Two folding blades make up each propeller of our drone. They are held between a lower and an upper plate, 15 mm apart. Design the lower one, which sits on the motor.

From the motor's axis: a round pilot, 19.94 mm across and 2 mm high, centres the propeller, and four M4 screws pass down into the motor on a 30 mm circle, at 45° to the line of the blades. The blades pivot 32 mm either side, each on a 12 mm steel sleeve held by an M6 screw from above. These screws end 6 mm below the plate's upper face. A 28 mm thrust washer under each blade rubs on the plate.

At full speed each blade pulls outward with 4.1 kN, half of it on this plate. Dealers change propellers in the field. Rain and spray. We need 3,000 a year.

Each plate carries about 2,050 N of blade pull from one pivot to the other, so what counts is the metal left beside the holes. The pilot hole takes 20 mm out of the middle. A waist of 40 mm leaves 10 mm on each side, and 2,050 / (20 × 6) = 17 MPa. If the plate ran straight through at 28 mm, the M4 holes would be left with barely 1 mm of edge.

Toward the pivots the plate is 28 mm wide with round ends, just the size of the thrust washers. Fillets of 8 mm lead into the waist.

The thickness is 6 mm, which gives the M6 pivot screws six turns of thread, with no nuts against the motor below. The shape is flat, so it is laser-cut from 6061-T6. A jig then places the holes: the pilot is reamed to 20 mm, because it keeps the propeller central, the M4 holes are drilled and the pivots tapped.

The model, in build123d:

```python
"""Lower hub plate."""

import math
from collections import namedtuple
from build123d import *

Bore = namedtuple("Bore", "at along d depth thread reamed sink", defaults=(0, False, 0))
PITCH = {3: 0.5, 4: 0.7, 5: 0.8, 6: 1.0}
CLEAR = {3: 3.4, 4: 4.5, 5: 5.5}
DOWN = (0, 0, -1)
BOTH = (1, -1)
PILOT_D = 20
PIVOT_X = 32
PROP_PCD = 30
HUB_PLATE_W = 28
HUB_WAIST_D = 40
LOWER_PLATE_T = 6


def polar(r, angle):
    return r * math.cos(math.radians(angle)), r * math.sin(math.radians(angle))


def facing(at, out):
    """The place of a screw, nut or washer whose +z points along out."""
    return Plane(at, z_dir=out).location


def outline(points, radius=0):
    area = sum(a[0] * b[1] - a[1] * b[0] for a, b in zip(points, [*points[1:], points[0]]))
    with BuildSketch() as sketch:
        Polygon(*(points if area > 0 else points[::-1]), align=None)
        if radius:
            fillet(sketch.vertices(), radius)
    return sketch.sketch


def turned(profile, axis="Z"):
    """A solid of revolution from (diameter, place along the axis) points."""
    with BuildPart() as part:
        with BuildSketch(Plane.XZ):
            add(outline([(d / 2, s) if axis == "Z" else (s, d / 2) for d, s in profile]))
        revolve(axis=Axis.Z if axis == "Z" else Axis.X)
    return part.part


def drilled(bores):
    """What drills, taps and countersinks take out."""
    cuts = []
    for b in bores:
        core = b.d - PITCH[b.d] if b.thread else b.d
        mouth = [(b.sink, 0), (b.d, (b.sink - b.d) / 2)] if b.sink else [(b.d, 0)]
        rest = [(b.d, b.thread), (core, b.thread), (core, b.depth)] if 0 < b.thread < b.depth else [(b.d, b.depth)]
        cuts.append(facing(b.at, b.along) * turned([(0, 0), *mouth, *rest, (0, b.depth + 0.3 * core)]))
    return cuts


PROP_SCREWS = [polar(PROP_PCD / 2, 45 + 90 * k) for k in range(4)]
PIVOTS = [(s * PIVOT_X, 0) for s in BOTH]
LOWER_PLATE_BORES = [*(Bore((x, y, LOWER_PLATE_T), DOWN, 6, LOWER_PLATE_T + 4, LOWER_PLATE_T + 2) for x, y in PIVOTS),
                     *(Bore((x, y, LOWER_PLATE_T), DOWN, CLEAR[4], LOWER_PLATE_T + 1) for x, y in PROP_SCREWS),
                     Bore((0, 0, LOWER_PLATE_T), DOWN, PILOT_D, LOWER_PLATE_T + 2, reamed=True)]


def hub_plate_outline():
    with BuildSketch() as sketch:
        SlotCenterToCenter(2 * PIVOT_X, HUB_PLATE_W)
        Circle(HUB_WAIST_D / 2)
        fillet(sketch.vertices().filter_by(lambda v: abs(v.X) < HUB_WAIST_D / 2 and abs(v.Y) > 1), 8)
    return sketch.sketch


with BuildPart() as part:
    extrude(hub_plate_outline(), LOWER_PLATE_T)
    add(drilled(LOWER_PLATE_BORES), mode=Mode.SUBTRACT)

result = part.part
```
